Roof and side skirts of a 1000 mm twin-rotor mower deck; 300 a year. Datum: machine centre, x across, y rearward, z from the ground.

- Knife circles: radius 258 at (242, −165) and (−242, 35), cutting at z 90. Skirts must reach below.
- Spindle housings: 68 diameter, flanges underneath at z 204, four M8 on a 90 circle.
- Engine pedestal on top: M8 at x ±90, ±170; y −277, 305.
- Guide posts at (±457, 10): four M6 on a 52 circle, adjustable 2.5 sideways.
- Belt tensioners: M10 pivots (235, −39), (−235, −91); spring anchors (303, 89), (−303, −219). A 10 mm bolt passes through the roof at radius 90, inboard of each pivot, and swings 25 degrees rearward and 10 forward (first pivot; second reversed).
- Belt guards: M6 at x ±303; y −267, 137.
- Welded: end walls; lifting lugs at x ±343, y −120, 300.
- Frame opening: x ±546, y −312 to 332; M12 bolt heads stand 10 mm into it from both sides, at z 136, y −230, −150, 170 and 250. A narrower nose may project forward, within x ±476, and within ±420 ahead of y −380.
- Lift 3.4 kN; flying stones.

The roof has to carry an engine and stop stones, and the skirts must clear both knives and frame. One sheet of 4 mm S235, laser-cut and folded, does it all, with every hole cut in the same setting.

The skirts stand at x ±524. Their inner faces are 20 mm from the knife tips, and 22 mm remain to the frame's side plates, 12 mm to the bolt heads on them. They end at z 86, 4 mm below the cut. Between z 165 and 208 each side leans in by 24 mm, so two gentle folds replace one sharp one and stiffen the long edge.

The main body runs from y −299 to 319, inside the opening. The front rotor reaches y −423, so the roof continues as a tapered nose to y −445, narrowing from 952 to 712 mm.

Post holes are slots with 5 mm between centres, which gives the 2.5 mm each way. The tensioner bolts run in curved slots 10.6 mm wide, whose ends also stop the arms. The end walls are welded on afterwards and close the section.

CAD program (FreeCAD, mm):

```python
"""Deck."""

import math
import FreeCAD as App
import Part
from FreeCAD import Vector

SIDES = (1, -1)  # left, right
CLEAR = {3: 3.2, 4: 4.2, 5: 5.5, 6: 6.6, 8: 9, 10: 11, 12: 13}  # holes for screws and rivets
BAY_FRONT, BAY_REAR = -312, 332
MID_Y = (BAY_FRONT + BAY_REAR) / 2
DECK_X, DECK_FLAT, DECK_TOP, DECK_KNEE, DECK_SKIRT, DECK_T = 524, 500, 208, 165, 86, 4
DECK_Y, WALL_T = (-299, 319), 3  # inside the walls
DECK_UNDER = DECK_TOP - DECK_T
NOSE_ROOT = 476
NOSE_HALF = 356
NOSE_Y = -445
ENGINE_Y, SPINDLE_AT = -65, (242, -100)  # from the crankshaft: the swaths overlap by 32, and the tips pass 8 apart
SPINDLES = [(s * SPINDLE_AT[0], ENGINE_Y + s * SPINDLE_AT[1]) for s in SIDES]
HOUSING_D = 68
HOUSING_PCD = 90
ARM_AT = (235, 26)
ARM_REACH = 90
ARM_TAIL = 68
ARM_SWING = (-10, 25)
ANCHOR_REACH = 128
PEDESTAL_X = 212
PEDESTAL_Y = (-255, 283)
PEDESTAL_BOLTS = [(x, y) for y in (PEDESTAL_Y[0] - 22, PEDESTAL_Y[1] + 22) for x in (-170, -90, 90, 170)]
GUARD_L = 112
GUARD_HALF = ENGINE_Y - PEDESTAL_Y[0]
GUARD_HOLES = [(GUARD_L - 22, s * (GUARD_HALF + 12)) for s in SIDES]
POST_X = 457
POST_PCD = 52
POST_SLOT = 5


def ring_of(diameter, count=4, start=45):
    return [(diameter / 2 * math.cos(a), diameter / 2 * math.sin(a)) for a in (math.radians(start + 360 * k / count) for k in range(count))]


def mirrored(half):
    """A whole outline from its half at +x."""
    return [*half, *[(-p[0], *p[1:]) for p in reversed(half)]]


def outline(points):
    """A closed face through (x, y) or (x, y, corner radius)."""
    corners = []
    for before, here, after in zip([points[-1], *points], points, [*points[1:], points[0]]):
        p, radius = Vector(here[0], here[1], 0), here[2] if len(here) > 2 else 0
        if not radius:
            corners.append((p, None, p))
            continue
        a = (Vector(before[0], before[1], 0) - p).normalize()
        b = (Vector(after[0], after[1], 0) - p).normalize()
        half = a.getAngle(b) / 2
        reach = radius / math.tan(half)
        corners.append((p + a * reach, p + (a + b).normalize() * (radius / math.sin(half) - radius), p + b * reach))
    edges = []
    for (start, middle, end), following in zip(corners, [*corners[1:], corners[0]]):
        if middle is not None:
            edges.append(Part.Arc(start, middle, end).toShape())
        if (following[0] - end).Length > 1e-6:
            edges.append(Part.LineSegment(end, following[0]).toShape())
    return Part.Face(Part.Wire(edges))


def folded(points, thickness):
    """The section of a folded sheet, which lies to the left of the line through points."""
    radius = thickness
    line = [Vector(x, y, 0) for x, y in points]
    normals = [Vector(0, 0, 1).cross(b - a).normalize() for a, b in zip(line, line[1:])]
    near, far = [], []
    for p, a, b in zip(line, [normals[0], *normals], [*normals, normals[-1]]):
        q, turn = p + (a + b) * (thickness / (1 + a.dot(b))), a.cross(b).z
        radii = (0, 0) if abs(turn) < 1e-9 else (radius + thickness, radius) if turn > 0 else (radius, radius + thickness)
        near.append((p.x, p.y, radii[0]))
        far.append((q.x, q.y, radii[1]))
    return outline(near + far[::-1])


def holes(points, diameter):
    return [Part.makeCylinder(diameter / 2, DECK_T, Vector(x, y, DECK_UNDER)) for x, y in points]


def slot(length, width):
    """A slot along x, with its length between the centres of its ends."""
    x, r = length / 2, width / 2
    return Part.Face(Part.Wire([
        Part.LineSegment(Vector(-x, -r, 0), Vector(x, -r, 0)).toShape(),
        Part.Arc(Vector(x, -r, 0), Vector(x + r, 0, 0), Vector(x, r, 0)).toShape(),
        Part.LineSegment(Vector(x, r, 0), Vector(-x, r, 0)).toShape(),
        Part.Arc(Vector(-x, r, 0), Vector(-x - r, 0, 0), Vector(-x, -r, 0)).toShape(),
    ]))


def arc_slot(radius, start, end, width):
    """A slot along an arc about the origin, from start to end in degrees."""
    def polar(r, angle):
        return Vector(r * math.cos(math.radians(angle)), r * math.sin(math.radians(angle)), 0)

    r, middle = width / 2, (start + end) / 2
    inner, outer = radius - r, radius + r
    return Part.Face(Part.Wire([
        Part.Arc(polar(outer, start), polar(outer, middle), polar(outer, end)).toShape(),
        Part.Arc(polar(outer, end), polar(radius, end) + polar(r, end + 90), polar(inner, end)).toShape(),
        Part.Arc(polar(inner, end), polar(inner, middle), polar(inner, start)).toShape(),
        Part.Arc(polar(inner, start), polar(radius, start) + polar(r, start - 90), polar(outer, start)).toShape(),
    ]))


NOSE = [(NOSE_ROOT, DECK_Y[0]), (NOSE_HALF, NOSE_Y)]
HALVES = [App.Placement(Vector(0, ENGINE_Y, 0), App.Rotation(Vector(0, 0, 1), turn)) for turn in (0, 180)]  # the right blade drive is the left one, turned about the crankshaft
ARMS = [p * App.Placement(Vector(*ARM_AT, 0), App.Rotation()) for p in HALVES]
SPRING_PEGS = [p.multVec(Vector(ARM_TAIL, ANCHOR_REACH, 0)) for p in ARMS]
GUARD_SEATS = [p.multVec(Vector(PEDESTAL_X + 1 + x, y, 0)) for p in HALVES for x, y in GUARD_HOLES]


def plan_of(points):
    return [(p.x, p.y) for p in points]


up, (front, back) = Vector(0, 0, DECK_T), DECK_Y

section = folded(mirrored([(DECK_X, DECK_SKIRT), (DECK_X, DECK_KNEE), (DECK_FLAT, DECK_TOP)]), DECK_T)
section.Placement = App.Placement(Vector(0, back, 0), App.Rotation(Vector(1, 0, 0), 90))
deck = section.extrude(Vector(0, front - back, 0))

nose = outline(mirrored([(NOSE_ROOT + 10, MID_Y), (NOSE_ROOT + 10, front), (*NOSE[0], 2 * WALL_T), (*NOSE[1], WALL_T)])[::-1])
nose.translate(Vector(0, 0, DECK_UNDER))
deck = deck.fuse(nose.extrude(up)).removeSplitter()

cuts = holes(SPINDLES, HOUSING_D + 0.5)
cuts += holes([(x + u, y + v) for x, y in SPINDLES for u, v in ring_of(HOUSING_PCD)] + PEDESTAL_BOLTS, CLEAR[8])
cuts += holes(plan_of(GUARD_SEATS), CLEAR[6])
cuts += holes(plan_of([p.Base for p in ARMS] + SPRING_PEGS), CLEAR[10])

post_slot = slot(POST_SLOT, CLEAR[6]).extrude(up)
cuts += [post_slot.translated(Vector(s * POST_X + u, MID_Y + v, DECK_UNDER)) for s in SIDES for u, v in ring_of(POST_PCD)]

# the jockey's bolt runs in this slot, whose ends stop the arm
arm_slot = arc_slot(ARM_REACH, 180 - ARM_SWING[1], 180 - ARM_SWING[0], 10.6).extrude(up)
arm_slot.translate(Vector(0, 0, DECK_UNDER))
cuts += [arm_slot.transformed(p.toMatrix()) for p in ARMS]

result = deck.cut(cuts)
Part.show(result)
```
